This cover closes a 40 x 20 mm servo case (IP67, 3,000 a year) and carries the free-turning side of its output bracket. Measure x from the output axis, 10 mm from one end, and z inward from the outer face.

Outside, a 6 x 10 x 3 bearing sits on the axis from z = -2.1 to -5.1. Its inner ring is clamped by an M3 screw and spacer, and it carries 135 N. Its housing turns, with an 11.4 mm hub ending at z = -2.1. A fixed bracket takes M2 screws, 3.1 deep, at x = 12.25 and 27.75, y = ±7.5.

The joint is at z = 11; the neighbour brings seal and lip. M2 case screws come through it at x = -7.75 and 27.75, y = ±7.5, down to z = 3.9.

Inside, a 17 mm motor at x = 19.75 reaches z = 1.5, with slack wires beside it. Hot transistors end at z = 11.75, over a 1 mm thermal pad, 7.9 x 12.6, centred at x = 0.65. A grommet needs a notch 5.6 wide and 3.6 deep in the near end.

Heat and a bearing stub in one piece point to aluminium: 6061-T6, milled and anodised.

The stub is 5.98 mm, as anodising adds about 0.01. It has a 7 mm shoulder at z = -2.1 and ends at -4.8, 0.3 mm short of the bearing's face, so the screw and spacer clamp the ring and not the stub. The M3 thread is 7.8 mm deep and blind; its drill point ends at about z = 4.6, in solid metal.

Behind the stub a block rises from the inner floor, at z = 5.3, to z = 11. The pad on it reaches z = 12, so the transistors sink in by 0.25 mm.

The corner holes are tapped right through, outside the seal. The far pair takes a case screw from inside and a bracket screw from outside, with 0.8 mm between their ends. The other two bracket holes are blind and flat-bottomed, which keeps water out.

The motor's end lies in a 17.2 mm bore with its floor at z = 1.3, joined to a well for the wires.

CAD program (build123d, mm):

```python
"""Rear cover."""

import math
from build123d import *

CASE_L = 40
CASE_W = 20
CASE_R = 1
AXIS_END = 10  # output axis to the near end
CASE_X = CASE_L / 2 - AXIS_END  # middle of the case
REAR_H = 11
REAR_JOINT = REAR_H
EDGE = 0.2  # broken edges
CASE_SCREW_PITCH = (35.5, 15)
MOUTH_SIDE, MOUTH_SLANT, MOUTH_R = 8.85, 8.7, 3.3  # the eight-sided line inside the seals: to its sides, to its slanted sides, its corners
LIP_IN = -0.85
REAR_LIP_END = 13.5
BAY_R = MOUTH_R + LIP_IN
PAN = {1.6: (0.35, 3, 1, 1.8), 2: (0.4, 3.5, 1.3, 2.2), 2.5: (0.45, 4.5, 1.7, 2.7), 3: (0.5, 5.5, 2, 3.2)}
CASE_SCREW = 2
CHEEK_SCREW = 2
CENTRE_SCREW = 3
CHEEK_THREAD = 3.8
CENTRE_THREAD = 7.8
THREAD_MOUTH = 0.3  # countersink of the open tapped holes
CHEEK_BORE = 8
CHEEK_X = 20  # middle of the fixed bracket's hole pattern
CHEEK_PITCH = (15.5, 15)
IDLER_FACE = -5.6  # outer face of the bearing's turning housing
IDLER_HUB_D = 11.4
IDLER_LIP = 0.5
BOSS_D, BOSS_H = 14, 1.5
COLLAR_D, COLLAR_H = 13.4, 0.5
COLLAR_BORE = IDLER_HUB_D + 0.5
RECESS_DEPTH = 0.5  # in the outer face, behind the fixed bracket's 8 mm bore
BEARING_BORE = 6
IDLER_W = 3
IDLER_SHOULDER_D = 7
JOURNAL_D = BEARING_BORE - 0.02  # anodising adds 0.01
STUB_SHOULDER = -IDLER_FACE - IDLER_LIP - IDLER_W  # rear face to the idler bearing
STUB_END = STUB_SHOULDER + IDLER_W - 0.3  # short of the inner ring, which the spacer clamps
COLLAR_FLOOR = STUB_SHOULDER - 0.3
PIN_1_X = 11.25
MOTOR_SPACING = 8.5
MOTOR_X = PIN_1_X + MOTOR_SPACING
MOTOR_D, MOTOR_L, MOTOR_FACE = 17, 20, 21.5
CAN_ROOM = MOTOR_D + 0.2
SINK_X, SINK_L, SINK_W, SINK_R, SINK_TOP = 0.65, 7.9, 12.6, 1.5, REAR_JOINT
REAR_FLOOR, CAP_FLOOR = 5.3, MOTOR_FACE - MOTOR_L - 0.2
REAR_ROOM_END = REAR_LIP_END + MOUTH_R + 0.2
WELL_X, WELL_W, WELL_R, WELL_NECK = SINK_X + SINK_L / 2 + 0.1, 13.2, 1.65, 8.4  # holds the slack of the motor's wires
NOTCH_W, NOTCH_DEPTH = 5.6, 3.6
GROMMET_L = 5
CASE_SCREWS = [(CASE_X + i * CASE_SCREW_PITCH[0] / 2, j * CASE_SCREW_PITCH[1] / 2) for i in (-1, 1) for j in (-1, 1)]
REAR_CHEEK_SCREWS = [(CHEEK_X + i * CHEEK_PITCH[0] / 2, j * CHEEK_PITCH[1] / 2) for i in (-1, 1) for j in (-1, 1)]
UP = (Align.CENTER, Align.CENTER, Align.MIN)
DOWN = (Align.CENTER, Align.CENTER, Align.MAX)


def level(z):
    return Plane.XY.offset(z)


def mouth(grow=0):
    """The eight-sided line on which lips, openings and seals lie."""
    radius = max(MOUTH_R + grow, BAY_R)
    far = MOUTH_SIDE + grow - radius
    near = (MOUTH_SLANT + grow - radius) * math.sqrt(2) - far
    end = [(near, -far), (far, -near), (far, near), (near, far)]
    return [(2 * CASE_X + x, y, radius) for x, y in end] + [(-x, -y, radius) for x, y in end]


def near_end(grow, end, radius=BAY_R):
    """The mouth's end at the output axis, closed square at x = end."""
    half = MOUTH_SIDE + grow - radius
    return [(end - radius, -half, radius), (end - radius, half, radius), *mouth(grow)[4:]]


REAR_ROOM = near_end(0, REAR_ROOM_END, MOUTH_R)
WELL = [(MOTOR_X, 0, WELL_NECK / 2), *[(WELL_X + WELL_R, j * (WELL_W / 2 - WELL_R), WELL_R) for j in (1, -1)]]
SINK = [(SINK_X + i * (SINK_L / 2 - SINK_R), j * (SINK_W / 2 - SINK_R), SINK_R) for i, j in ((1, -1), (1, 1), (-1, 1), (-1, -1))]


def tangents(outline):
    """For each corner arc: where it begins, its middle, and where it ends."""
    normals = []
    for (x, y, r), (u, v, s) in zip(outline, outline[1:] + outline[:1]):
        normals.append(math.atan2(v - y, u - x) - math.acos((r - s) / math.hypot(u - x, v - y)))
    arcs = []
    for (x, y, r), a, b in zip(outline, normals[-1:] + normals, normals):
        sweep = (b - a) % math.tau
        arcs.append([(x + r * math.cos(t), y + r * math.sin(t)) for t in (a, a + sweep / 2, a + sweep)])
    return arcs


def outline_face(outline):
    arcs = tangents(outline)
    with BuildSketch() as sketch:
        with BuildLine():
            for arc, following in zip(arcs, arcs[1:] + arcs[:1]):
                ThreePointArc(*arc)
                Line(arc[2], following[0])
        make_face()
    return sketch.face()


def case_face():
    with BuildSketch() as sketch:
        with Locations((CASE_X, 0)):
            RectangleRounded(CASE_L, CASE_W, CASE_R)
    return sketch.face()


def rim(part, z, diameter, x=0):
    """The round edge of that diameter at height z."""
    return [e for e in part.edges().filter_by(GeomType.CIRCLE) if abs(e.radius - diameter / 2) < 1e-4 and (e.arc_center - Vector(x, 0, z)).length < 1e-4]


def tap_drill_depth(thread, depth):
    """To the drill's shoulder: the tap keeps 1.5 pitches free under it."""
    return depth + 1.5 * PAN[thread][0] + 0.05


def drill_point(diameter):
    return diameter / 2 / math.tan(math.radians(59))


def tapped_hole(thread, depth, flat=False):
    """A blind hole that goes down from z = 0; a flat floor leaves more metal behind it."""
    core, drilled = thread - PAN[thread][0], tap_drill_depth(thread, depth)
    with BuildPart() as hole:
        with BuildSketch(Plane.XZ):
            Polygon((0, 0), (0, -drilled - (0 if flat else drill_point(core))), (core / 2, -drilled), (core / 2, -depth), (thread / 2, -depth), (thread / 2, 0), align=None)
        revolve(axis=Axis.Z)
    return hole.part


def countersink(diameter):
    """A 90 degree cone that goes down from z = 0."""
    with BuildPart() as cone:
        Cone(0, diameter / 2, diameter / 2, align=DOWN)
    return cone.part


with BuildPart() as cover:
    with BuildSketch():
        add(case_face())
    extrude(amount=REAR_H)
    chamfer(cover.edges().group_by(Axis.Z)[0], EDGE)
    Cylinder(BOSS_D / 2, BOSS_H, align=DOWN)
    Cylinder(COLLAR_D / 2, BOSS_H + COLLAR_H, align=DOWN)
    with Locations((0, 0, -COLLAR_FLOOR)):  # clears the turning housing's hub and the bearing's outer ring
        Cylinder(COLLAR_BORE / 2, IDLER_W, align=DOWN, mode=Mode.SUBTRACT)
    Cylinder(IDLER_SHOULDER_D / 2, STUB_SHOULDER, align=DOWN)
    Cylinder(JOURNAL_D / 2, STUB_END, align=DOWN)
    chamfer(rim(cover, -BOSS_H - COLLAR_H, COLLAR_D) + rim(cover, -STUB_END, JOURNAL_D), EDGE)
    with BuildSketch(level(REAR_FLOOR)):
        add(outline_face(REAR_ROOM))
    extrude(amount=REAR_H, mode=Mode.SUBTRACT)
    with BuildSketch(level(REAR_FLOOR)):  # heat sink under the MOSFETs
        add(outline_face(SINK))
    extrude(amount=SINK_TOP - REAR_FLOOR)
    with BuildSketch(level(CAP_FLOOR)):  # the bore centres this end of the cover on the motor's can
        add(outline_face(WELL))
        with Locations((MOTOR_X, 0)):
            Circle(CAN_ROOM / 2)
    extrude(amount=REAR_H, mode=Mode.SUBTRACT)
    with Locations((-AXIS_END, 0, REAR_JOINT)):
        Box(2 * GROMMET_L, NOTCH_W, NOTCH_DEPTH, align=DOWN, mode=Mode.SUBTRACT)
    with Locations((CHEEK_X, 0)):
        Cylinder(CHEEK_BORE / 2, RECESS_DEPTH, align=UP, mode=Mode.SUBTRACT)
    with Locations(*CASE_SCREWS):
        Hole(CASE_SCREW / 2)
        add(countersink(CASE_SCREW + 2 * THREAD_MOUTH), rotation=(180, 0, 0), mode=Mode.SUBTRACT)
    with Locations(*REAR_CHEEK_SCREWS[:2]):
        add(tapped_hole(CHEEK_SCREW, CHEEK_THREAD, flat=True), rotation=(180, 0, 0), mode=Mode.SUBTRACT)
    with Locations((0, 0, -STUB_END)):
        add(tapped_hole(CENTRE_SCREW, CENTRE_THREAD), rotation=(180, 0, 0), mode=Mode.SUBTRACT)

result = cover.part
```
